Background: a small drone's nose is a hollow cap, open in front, with a headlight at each side. This part closes the opening and holds the headlight lenses.

Requirements, with x rearward, y sideways from the centre plane and z up from the ground:
- The cap's front rim stands at x −76.6 beyond y ±19.2. Between y ±14.5 it leans forward by 13° toward the top and passes x −78 at z 51. The rim is about 60 mm wide and 10 mm high outside. Its lower side is missing between y ±12, where a wall of the hull stands inside the cap at x −75.
- Under the cap's roof there is room up to z 53.5 at y ±15.5.
- Lens axes at y ±25, z 51. Each lens has a 7.6 mm barrel, 1.2 mm long, with its face at x −77.8, and an 8.2 mm flange behind it.
- No lamp light may show except through the lenses.
- Handling loads only; outdoors in dry weather.
- Yearly need: 80,000.

The lens barrels settle the thickness. With 1.2 mm the flange bears on the back while the lens face comes level with the front. I mould the plate in black ABS, which keeps the lamps from glowing through, and let the mould part along the edge of its back face, because the outline is widest there. That edge follows the bent rim of the cap, so the parting surface is bent too.

The lens holes are 7.72 mm, which gives 0.06 mm a side, and open out toward the front. A ring round each stands 0.3 mm proud, so the lens face isn't the first surface to rub in a bag.

The plate is cemented to the rim, except between y ±12, where the rim has no lower side. There the bare plate would leave a slot about 2 mm wide to the hull, and light that leaves the lens flanges sideways could show through it from below. So I glue a strip of black foam, 3 mm square and 24 mm long, along the back of the plate's lower edge. The hull's wall squeezes it to about 2 mm, which closes the slot; the foam must be soft, to slide down that wall when the nose is set on. Two tongues, 7 mm wide and 0.7 mm thick, reach back under the cap's roof at y ±15.5. With about 0.5 mm of room above them they are only a coarse guide while the plate is set in place. As thick as the plate, they would leave sink marks on its front, so I keep them under 60% of its 1.2 mm. A scoop 0.2 mm deep marks the middle of the lower edge.

The model, in CadQuery:

```python
"""Fascia."""

import math
import cadquery as cq

DRAFT = 1
SIDES = (-1, 1)
NOSE_X = -80
NOSE_SEAM_X = -63.5
SEAM_Z = 51
FLANK_Y = 19.4
SECTIONS = [
    (-82, 28.6, 54.2, 19, 53.7, 51.6, 0.75, 45.7, 49.6, 0.7),
    (-71, 31.2, 57.2, 21.5, 56.4, 52.1, 0.75, 45.45, 49, 0.7),
    (-63.5, 32.5, 59.1, 23, 58, 52.6, 0.75, 45.3, 48.6, 0.7),
    (-52, 34.4, 61.8, 24.5, 60, 54.3, 0.75, 43.8, 47.6, 0.7),
    (-39.5, 36.3, 63.8, 26, 61.6, 55.7, 0.75, 42.3, 46.2, 0.75),
]
LAMP_Y = 25
LAMP_Z = 51
LAMP_D = 7.6
LAMP_X = -77.8
FASCIA_T = 1.2


def lean(height, angle=DRAFT):
    return abs(height) * math.tan(math.radians(angle))


def turned(profile):
    """A profile (x, radius), revolved about the axis of each lamp."""
    solid = cq.Workplane("XY").polyline(profile).close().revolve(360, (0, 0, 0), (1, 0, 0))
    left, right = (solid.translate((0, s * LAMP_Y, LAMP_Z)) for s in SIDES)
    return left.union(right)


def between(rows, x):
    """The row of a table at x, on curves through its rows that never overshoot them."""
    rates = [[(v - u) / (b[0] - a[0]) for u, v in zip(a, b)] for a, b in zip(rows, rows[1:])]
    slopes = [rates[0], *([2 * p * q / (p + q) if p * q > 0 else 0 for p, q in zip(a, b)] for a, b in zip(rates, rates[1:])), rates[-1]]
    k = min(max(sum(r[0] <= x for r in rows) - 1, 0), len(rows) - 2)
    h = rows[k + 1][0] - rows[k][0]
    t = (x - rows[k][0]) / h
    return [(1 + 2 * t) * (1 - t) ** 2 * a + t * (1 - t) ** 2 * h * p + t * t * (3 - 2 * t) * b + t * t * (t - 1) * h * q for a, b, p, q in zip(rows[k], rows[k + 1], slopes[k], slopes[k + 1])]


def steps(start, end, count):
    return [start + (end - start) * k / count for k in range(count + 1)]


def section(x):
    """The fuselage's section at x."""
    _, w, crown, crease_y, crease_z, side_top, full, under, side_foot, full_under = between(SECTIONS, x)
    steep = math.hypot(1, (between(SECTIONS, x + 1)[1] - between(SECTIONS, x - 1)[1]) / 2)

    def at(y, z):
        return cq.Vector(x, y, z)

    def flip(p):
        return cq.Vector(p.x, -p.y, p.z)

    def blend(a, b, corner, f):
        return [a, (a + b) * (0.5 * (1 - f)) + corner * f, b]

    crease = at(crease_y, crease_z)
    high = at(w - lean(side_top - SEAM_Z) * steep, side_top)
    low = at(w - lean(SEAM_Z - side_foot) * steep, side_foot)
    chine = at(FLANK_Y - 1.5, under)
    roof = [flip(crease), at(0, 2 * crown - crease_z), crease]
    side = [
        blend(crease, high, at(high.y, crease.z), full),
        [high, low],
        blend(low, chine, at(low.y, chine.z), full_under),
    ]
    runs = [roof, *side, [chine, flip(chine)], *([flip(p) for p in run[::-1]] for run in side[::-1])]
    return cq.Wire.assembleEdges([cq.Edge.makeLine(*run) if len(run) == 2 else cq.Edge.makeBezier(run) for run in runs])


def nose_front(back):
    """All that lies ahead of the nose's face, set back by so much."""

    def face(x):
        return [(-100, -45), (LAMP_X + back, -45), (LAMP_X + back, -19.2), (x + back, -14.5), (x + back, 14.5), (LAMP_X + back, 19.2), (LAMP_X + back, 45), (-100, 45)]

    return (
        cq.Workplane("XY", origin=(0, 0, 30))
        .polyline(face(LAMP_X + 3.5)).close()
        .workplane(offset=72 - 30)
        .polyline(face(NOSE_X - 4.05)).close()
        .loft(ruled=True)
    )


def nose_skin():
    hull = cq.Solid.makeLoft([section(x) for x in steps(-82, NOSE_SEAM_X + 4.5, 8)])
    return cq.Workplane(obj=hull).union(turned([(-81, 0), (-81, 5.25), (-60, 5.5), (-60, 0)]))


# a coarse guide under the cap's roof, thin enough to leave no sink marks
tongues = (
    cq.Workplane("YZ", origin=(-79, 0, 0))
    .pushPoints([(side * 15.5, 52.675) for side in SIDES])
    .rect(7, 0.7)
    .extrude(4, taper=DRAFT)
    .cut(nose_front(FASCIA_T / 2))
)

# in the middle of the lower edge
scoop = (
    cq.Workplane("YZ", origin=(-85, 0, 0))
    .placeSketch(
        cq.Sketch()
        .polygon([(-13.5, 44), (13.5, 44), (10.5, 48.4), (-10.5, 48.4), (-13.5, 44)])
        .vertices(">Y")
        .fillet(1)
    )
    .extrude(10)
    .intersect(nose_front(0.2))
)

# rings round the lenses
rings = turned([
    (LAMP_X + 0.5, 0),
    (LAMP_X + 0.5, LAMP_D / 2 + 1.2),
    (LAMP_X, LAMP_D / 2 + 1.2),
    (LAMP_X - 0.3, LAMP_D / 2 + 0.95),
    (LAMP_X - 0.3, 0),
])
lenses = turned([
    (-80, 0),
    (-80, LAMP_D / 2 + 0.45),
    (LAMP_X, LAMP_D / 2 + 0.45),
    (LAMP_X + 0.4, LAMP_D / 2 + 0.06),
    (-75, LAMP_D / 2 + 0.06),
    (-75, 0),
])

fascia = (
    nose_skin()
    .intersect(nose_front(FASCIA_T))
    .cut(nose_front(0))
    .union(tongues)
    .cut(scoop)
    .union(rings)
    .cut(lenses)
)

# a soft black foam strip, 3 x 3 x 24, is glued behind the lower edge and closes the slot to the hull
result = fascia
```
